Twelve vacuum nozzle spindles ride in this drum, which brings each to a placing head's front. Heights are above the raised nozzle tips. The spindles, 4.97 thick, stand on a radius of 22.5 and slide down 25. Raised, each takes vacuum at a waist from 50 to 78; its spring stands on the drum at 82, where a shoulder at 107 ends the stroke. A fixed 11.97 distributor feeds them on the axis at 49 to 55; an 11.94 spigot seals it from 178 up. Above sit a free gear (bore 20, 97 to 159), a driving gear (bore 19 with a flat, to 170), two 17 mm bearings (to 184) and an M17 x 1 nut (to 187.5). A ring, bore 55, presses on at 22 to 58. A pusher loads the front spindle with 60 N; the head moves at 2 g. Indoors, 300 a year.

The drum rides on a head that moves at 2 g, so I turn it from 7075-T6, which weighs about a third of steel, and hard anodise it for the sliding spindles. Their 5 mm bores leave 0.03 mm, a gap that seals without rings. The waists travel between 25 and 78, so a barrel from 22 to 82 keeps 3 and 4 mm of sealing bore beyond them. A 2 mm port at 52 meets the waist at both ends of the stroke. It is drilled from outside through each bore to the 12 mm middle bore, and the ring shuts its outer end. The middle bore stops at 48, which closes the bottom. Above the barrel the shaft steps down from 24 to 17, so gears and bearings go on from the top. The pusher bends it by 60 x 22.5 = 1,350 N mm; at 17 outside and 12 inside, 1,350 / 363 mm³ gives 4 N/mm².

The model, in OpenSCAD:

```openscad
// Twelve nozzle drum.

$fn = 96;

NOZZLE_R = 22.5;
DRUM_D = 58;
DRUM_Z = [22, 82];
DRUM_NECK = 24;
DRUM_JOURNAL = 20;
DRUM_GEAR_SEAT = 19;
DRUM_SHAFT = 17;
DRUM_BORE = 12;
PORT_Z = 52;
PORT_D = 2;
BAND_Z = [DRUM_Z[0], 58];
BAND_T = 1.5;
SPINDLE_D = 5;
SUN_Z = [97, 157];
INDEX_GEAR_Z = 159;
BEARING_Z = [170, 184];
DRUM_TOP = 187.5;
eps = 0.01;

SHOE_Z = [PORT_Z - 3, PORT_Z + 3];
DRUM_STEPS = [  // each diameter, and where it begins
    [DRUM_D - 2 * BAND_T + 0.06, DRUM_Z[0]],
    [DRUM_D, BAND_Z[1]],
    [DRUM_NECK, DRUM_Z[1]],
    [DRUM_JOURNAL - 0.03, SUN_Z[0]],
    [DRUM_GEAR_SEAT + 0.03, INDEX_GEAR_Z],
    [DRUM_SHAFT + 0.01, BEARING_Z[0]],
    [DRUM_SHAFT, BEARING_Z[1] - 2]
];

count = 12;
spindle_angles = [for (k = [0 : count - 1]) -90 + 360 * k / count];

r = DRUM_D / 2;
ends = [for (i = [1 : len(DRUM_STEPS) - 1]) DRUM_STEPS[i][1], DRUM_TOP];

module body() {
    rotate_extrude($fn = 192)
        polygon([
            [0, DRUM_Z[0]],
            for (i = [0 : len(DRUM_STEPS) - 1])
                for (z = [DRUM_STEPS[i][1], ends[i]])
                    [DRUM_STEPS[i][0] / 2, z],
            [0, DRUM_TOP]
        ]);
}

module gear_flat() {
    translate([-r, DRUM_GEAR_SEAT / 2 - 0.5, INDEX_GEAR_Z])
        cube([2 * r, r, BEARING_Z[0] - INDEX_GEAR_Z + eps]);
}

module spindle_hole() {
    translate([NOZZLE_R, 0, DRUM_Z[0] - eps])
        cylinder(d = SPINDLE_D, h = DRUM_Z[1] - DRUM_Z[0] + 2 * eps);
}

module bore() {
    translate([0, 0, SHOE_Z[0] - 1])
        cylinder(d = DRUM_BORE, h = DRUM_TOP - SHOE_Z[0] + 1 + eps);
}

module port() {
    translate([DRUM_BORE / 2 - 1, 0, PORT_Z])
        rotate([0, 90, 0])
            cylinder(d = PORT_D, h = r - DRUM_BORE / 2 + 1);
}

difference() {
    body();
    gear_flat();
    bore();
    for (angle = spindle_angles)
        rotate([0, 0, angle]) {
            spindle_hole();
            port();
        }
}
```
